Four cross members tie the top rails of a substation house together, one at each gable and one over each partition. They also hold the heads of those walls.

- The roof slopes 7° and rests on the rails alone. The rails' upright webs are 2561 mm apart along the slope. Their upper legs, 4 mm thick, lie under the roof and reach 76 mm inward; below these, 74 mm is free.
- The posts beneath are 80 mm wide, and the wall panels lie against their faces.
- Gable: ten M6 screws at 260 mm pitch, 45 mm below the roof's underside. Partition: four at 780 mm on the same line. Both rows are centred.
- At the gables, tips of M6 roof screws reach 15 mm below the roof's underside, 1240 mm either side of the middle and 35 mm in from the panel.
- Lorry braking at 0.8 g: half of a 102 kg partition pushes sideways, 400 N.
- 160 a year, one piece for all places.

S235 hollow section, 80 x 60 x 3, is sawn to 2520 mm, tapped, welded under the rails' upper legs and painted with the frame.

The 80 mm width makes it flush with the posts, so a panel lies flat on both. The 60 mm height fits into the 74 mm under the legs. At each end at least 15 mm stays free to the web, so the ends can be sawn square although the rails stand upright and the rafter slopes.

One side has ten M6 threads at 260 mm. A gable uses them all and a partition every third, so one piece serves all four places. Two 10 mm holes in the top wall let the tips of the roof screws in.

Under the braking load it bends with 400 x 2520 / 8 / 17,500 = 7 MPa. The section is therefore set by the fit, not by strength.

The model, in FreeCAD:

```python
"""Rafter."""

import FreeCAD as App
import Part
from FreeCAD import Vector


def about(size, middle=0):
    """The two ends of a size that is centred on middle."""
    return middle - size / 2, middle + size / 2


def row(count, pitch, middle=0):
    """Evenly spaced places, centred on middle."""
    return [middle + (k - (count - 1) / 2) * pitch for k in range(count)]


PANEL_SCREW = 6
HALF_L = 5400
WALL = 75
IN_Y = HALF_L - WALL
POST = 80
SCREW_PITCH = 260
ROOF_W = 1000
VERGE = 180
ROOF_END_W = HALF_L + VERGE - 5 * ROOF_W
RAFTER_MID, RAFTER_L, RAFTER_H, TOP_RAIL_T = -1355, 2520, 60, 4
ROOF_SCREWS = about(2480, RAFTER_MID)
GABLE_SCREWS, GABLE_DROP = row(10, SCREW_PITCH), 45
ROOF_MIDDLES = [-5 * ROOF_W - ROOF_END_W / 2, *row(10, ROOF_W), 5 * ROOF_W + ROOF_END_W / 2]
Y, Z = Vector(0, 1, 0), Vector(0, 0, 1)


def boss(d, points, way, length):
    """A cylinder from each point along way."""
    return [Part.makeCylinder(d / 2, length, Vector(*p), way) for p in points]


def drill(shape, d, points, way, depth):
    return shape.cut(boss(d, points, way, depth))


def rounded(u, v, radius, span):
    """A bar along X with round corners between two values on each of Y and Z."""
    bar = Part.makeBox(span[1] - span[0], u[1] - u[0], v[1] - v[0], Vector(span[0], u[0], v[0]))
    return bar.makeFillet(radius, [e for e in bar.Edges if e.BoundBox.XLength > 1])


def hollow(u, v, wall, span):
    """A cold-formed hollow section along X."""
    outside = rounded(u, v, 2 * wall, span)
    inside = rounded((u[0] + wall, u[1] - wall), (v[0] + wall, v[1] - wall), wall, span)
    return outside.cut(inside)


rafter = hollow(about(POST), (-TOP_RAIL_T - RAFTER_H, -TOP_RAIL_T), 3, about(RAFTER_L))
rafter = drill(rafter, PANEL_SCREW, [(x, -POST / 2, -GABLE_DROP) for x in GABLE_SCREWS], Y, 3)
rafter = drill(rafter, 10, [(x - RAFTER_MID, IN_Y - POST / 2 - ROOF_MIDDLES[-1], -TOP_RAIL_T) for x in ROOF_SCREWS], -Z, 3)

result = rafter.removeSplitter()
Part.show(result)
```
